Three of these gears share the load between a motor's sun gear and the ring gear in a robot's wheel hub. Each turns on a fixed pin.

Datum: the face of the plate that holds the pins.
- Sun: 24 teeth, steel. Ring: 96 teeth, steel. Module 1, 20° pressure angle; the pin is 30 mm from the sun's axis. Both have teeth from 0.5 to 12 mm off the datum.
- The rotor turns 12 mm off the datum.
- Bearing on the pin: 8 × 22 × 7 mm, from 2.5 to 9.5 mm off the datum. Its inner ring is fixed; this gear must hold the outer ring.
- The pin has a 12 mm collar between plate and bearing.
- Load: 81 N at each of the two meshes at most, in both directions, at 290 rpm.
- Greased and warm; it should run quietly.
- 1,800 a year.

Acetal between two steel gears runs quietly, and it gives a little, so the three gears share the load better than stiff ones. The 30 mm pin radius sets 36 teeth. The face is 10.5 mm, which leaves 1 mm to the plate and 0.5 mm to the rotor. Bending at the tooth root is 81 / (10.5 × 1 × 0.38) = 20 MPa. Acetal takes that, but every tooth bends both ways in each turn, so the life must be tested.

Holding the bearing is the other problem, because a press fit in plastic loosens with heat. The seat is 21.91 mm for a 22 mm ring. The ring rests against an 18 mm lip on the plate's side, and a 21.4 mm bead snaps over its other edge. The lip also clears the pin's collar. About 5.8 mm of plastic remains between seat and tooth root.

Blanks are turned and bored in one chucking, so the teeth run true, then hobbed.

CAD program (build123d, mm):

```python
"""Planet gear. Its bearing snaps in behind a bead, which keeps it there when the plastic is warm.
The datum, the face of the plate that holds the pins, is at z = 27; the gear lies below it, with the rotor's side down"""

from math import acos, cos, degrees, pi, radians, sin, tan
from build123d import *

BEARINGS = {"6903": (17, 30, 7, 21.2), "6802": (15, 24, 5, 17.9), "608": (8, 22, 7, 12.5), "6902": (15, 28, 7, 19.2)}
MODULE = 1
PLANET_TEETH = 36
BACKLASH = 0.1
GEAR_Z = (15, 26.5)
PLANET_BEARING_Z = 17.5


def polar(r, angle):
    return r * cos(radians(angle)), r * sin(radians(angle))


def polygon(points, plane=Plane.XY):
    with BuildSketch(plane) as sketch:
        with BuildLine():
            Polyline(*points, close=True)
        make_face()
    return sketch.sketch


def half_section(points):
    """The (radius, z) outline of a round piece."""
    return polygon(points, Plane.XZ)


def tooth_flanks(teeth, radii, backlash):
    """For each tooth, the points of its two 20 degree involute flanks at these radii."""
    base = MODULE * teeth / 2 * cos(radians(20))

    def half_angle(r):
        roll = acos(min(base / r, 1))
        return degrees((pi / 2 - backlash / MODULE) / teeth + tan(radians(20)) - radians(20) - tan(roll) + roll)

    return [([polar(r, 360 * k / teeth - half_angle(r)) for r in radii], [polar(r, 360 * k / teeth + half_angle(r)) for r in reversed(radii)]) for k in range(teeth)]


def gear_outline(flanks, z):
    edges = []
    for (rising, falling), (following, _) in zip(flanks, flanks[1:] + flanks[:1]):
        edges += [Edge.make_three_point_arc(*rising), Edge.make_line(rising[-1], falling[0]), Edge.make_three_point_arc(*falling), Edge.make_line(falling[-1], following[0])]
    return Pos(0, 0, z) * Face(Wire(edges))


def spur_flanks(teeth):
    r = MODULE * teeth / 2
    return tooth_flanks(teeth, (r - 1.25 * MODULE, r, r + MODULE), BACKLASH)


PLANET_Z = (GEAR_Z[0] + 0.5, GEAR_Z[1] - 0.5)
PLANET_SEAT, PLANET_BEAD, PLANET_LIP = BEARINGS["608"][1] - 0.09, BEARINGS["608"][1] - 0.6, PLANET_BEARING_Z + BEARINGS["608"][2]
PLANET_INSIDE = [(9, PLANET_Z[1]), (9, PLANET_LIP), (PLANET_SEAT / 2, PLANET_LIP), (PLANET_SEAT / 2, PLANET_BEARING_Z + 0.2), (PLANET_BEAD / 2, PLANET_BEARING_Z - 0.5),
                 (PLANET_BEAD / 2, PLANET_Z[0] + 1), (PLANET_SEAT / 2 + 0.3, PLANET_Z[0])]

with BuildPart() as planet:
    extrude(gear_outline(spur_flanks(PLANET_TEETH), PLANET_Z[0]), PLANET_Z[1] - PLANET_Z[0])
    revolve(half_section([(0, PLANET_Z[1]), *PLANET_INSIDE, (0, PLANET_Z[0])]), Axis.Z, mode=Mode.SUBTRACT)

result = planet.part
```
